- One design carries the motor in both vertical ducts of an underwater vehicle, front and rear: 6,000 a year.
- Datum: the motor's mounting face on the shaft, z toward the propeller.
- Both seats are flat at z = 6. The front bore has a radius of 29 mm, the rear one 29.3.
- Fixings at radius 37.5, opposite each other: M3 x 6 screws into 4 mm deep inserts in front, 2.9 x 9.5 tapping screws at the rear.
- At the rear, the next length of duct begins at z = -3.4.
- Motor: 28 mm across, four M3 holes, two at radius 8 and two at 9.5, square to each other. Its shaft stands out behind the mounting face to z = -2.9, with a clip 7 mm across that turns with it.
- Its 3 mm lead leaves at z = 3.8, at 45 degrees to the fixings' line: on one side in front, on the other at the rear.
- Loads: 11 N of thrust and 0.16 N m at peak, both ways, always wet.

Two seats and two lead directions have to share one moulding. The ring therefore has a notch on either side of one ear, and the hub has slots from radius 8 to 9.5, so the motor can be fitted in any quarter turn.

The ring continues the duct: 29 mm inner radius, about 2.2 mm of wall, from z = -3 to 6. That leaves 0.4 mm to the next length of duct at the rear. The ears are 3 mm thick, so an M3 x 6 screw reaches 3 mm into its insert.

Four plain struts, 2.6 mm wide and 3 mm deep, join ring and hub. They cover about 8% of the water's way. At peak each takes 2.8 N over 14.5 mm: 2.8 x 14.5/2 = 20 N mm on a section of 3.9 mm³, or 5 MPa. The torque bends them sideways too: of each strut's share, 160/4 = 40 N mm, at most half is bending at the hub, and 20 N mm on 3.4 mm³ is 6 MPa. Together that makes 11 MPa.

Glass-filled nylon bears that many times over when soaked. Every face can be drawn along the shaft, so the injection mould needs no slides.

The model, in build123d:

```python
"""Motor mount. For the lift thrusters: four plain struts."""

import math
from build123d import *

CLEAR = 3.2
DUCT_R, DUCT_WALL = 29, 2.2
MOUNT_HUB, MOUNT_SEAT, MOUNT_EAR_R, MOUNT_EAR = 3, 6, 37.5, 3  # hub's depth behind the motor's face, seat's height over it, fixings' radius, ears' thickness
MOTOR_HOLES = [(8, 0), (-8, 0), (0, 9.5), (0, -9.5)]  # M3 at 16 and 19 mm, the standard face of 22xx motors
MOTOR_D = 28
LEAD_Z = 3.8


def rod(d, z0, z1, x=0, y=0, draft=0.0):
    """Upright, d across at z0; with draft it grows toward z1."""
    plane = Plane((x, y, z0), x_dir=(0.6, 0.8, 0), z_dir=(0, 0, z1 - z0))
    if not draft:
        return Solid.make_cylinder(d / 2, abs(z1 - z0), plane)
    return Solid.make_cone(d / 2, d / 2 + abs(z1 - z0) * math.tan(math.radians(draft)), abs(z1 - z0), plane)


def slab(x0, x1, y0, y1, z0, z1, draft=0.0):
    """A block, of this plan at z0; with draft it grows toward z1."""
    (x0, x1), (y0, y1), more = sorted((x0, x1)), sorted((y0, y1)), abs(z1 - z0) * math.tan(math.radians(draft))
    if not draft:
        return Solid.make_box(x1 - x0, y1 - y0, abs(z1 - z0), Plane((x0, y0, min(z0, z1))))
    rims = [Wire.make_polygon([(x0 - m, y0 - m, z), (x1 + m, y0 - m, z), (x1 + m, y1 + m, z), (x0 - m, y1 + m, z)]) for z, m in ((z0, 0), (z1, more))]
    return Solid.make_loft(rims, ruled=True)


def turned(profile):
    """A solid of revolution about Z from (radius, z) corners."""
    with BuildPart() as part:
        with BuildSketch(Plane.XZ):
            with BuildLine():
                Polyline(*profile, close=True)
            make_face()
        revolve(axis=Axis.Z)
    return part.part


MOUNT_HUB_R, MOUNT_BORE_R = MOTOR_D / 2 + 0.5, DUCT_R + 0.1  # the bore at its wide end


def lead_notches(sides=(1, -1)):
    return [slab(DUCT_R - 1, DUCT_R + DUCT_WALL + 1, -1.8, 1.8, LEAD_Z - 1.8, MOUNT_SEAT + 1, 2).rotate(Axis.Z, 45 * side) for side in sides]


struts = [slab(MOTOR_D / 2 - 2, DUCT_R + 1, -1.3, 1.3, -MOUNT_HUB, 0).rotate(Axis.Z, 45 + 90 * k) for k in range(4)]
notches = lead_notches()

out = DUCT_R + DUCT_WALL
with BuildPart() as part:
    add(turned([(DUCT_R, -MOUNT_HUB), (out - 0.5, -MOUNT_HUB), (out - 0.1, 0.5 - MOUNT_HUB), (out, MOUNT_SEAT), (MOUNT_BORE_R, MOUNT_SEAT)]))
    add(rod(2 * MOUNT_HUB_R, -MOUNT_HUB, 0))
    add(struts)
    with BuildSketch(Plane.XY.offset(MOUNT_SEAT)):
        SlotCenterToCenter(2 * MOUNT_EAR_R, 7.4)
        Circle(DUCT_R + 1, mode=Mode.SUBTRACT)
        with Locations((MOUNT_EAR_R, 0), (-MOUNT_EAR_R, 0)):
            Circle(CLEAR / 2, mode=Mode.SUBTRACT)
    extrude(amount=-MOUNT_EAR)
    with BuildSketch():
        Circle(4)
        with PolarLocations((MOTOR_HOLES[0][0] + MOTOR_HOLES[2][1]) / 2, 4):
            SlotCenterToCenter(MOTOR_HOLES[2][1] - MOTOR_HOLES[0][0], 3.3)
    extrude(amount=-MOUNT_HUB, mode=Mode.SUBTRACT)
    add(notches, mode=Mode.SUBTRACT)

result = part.part
```
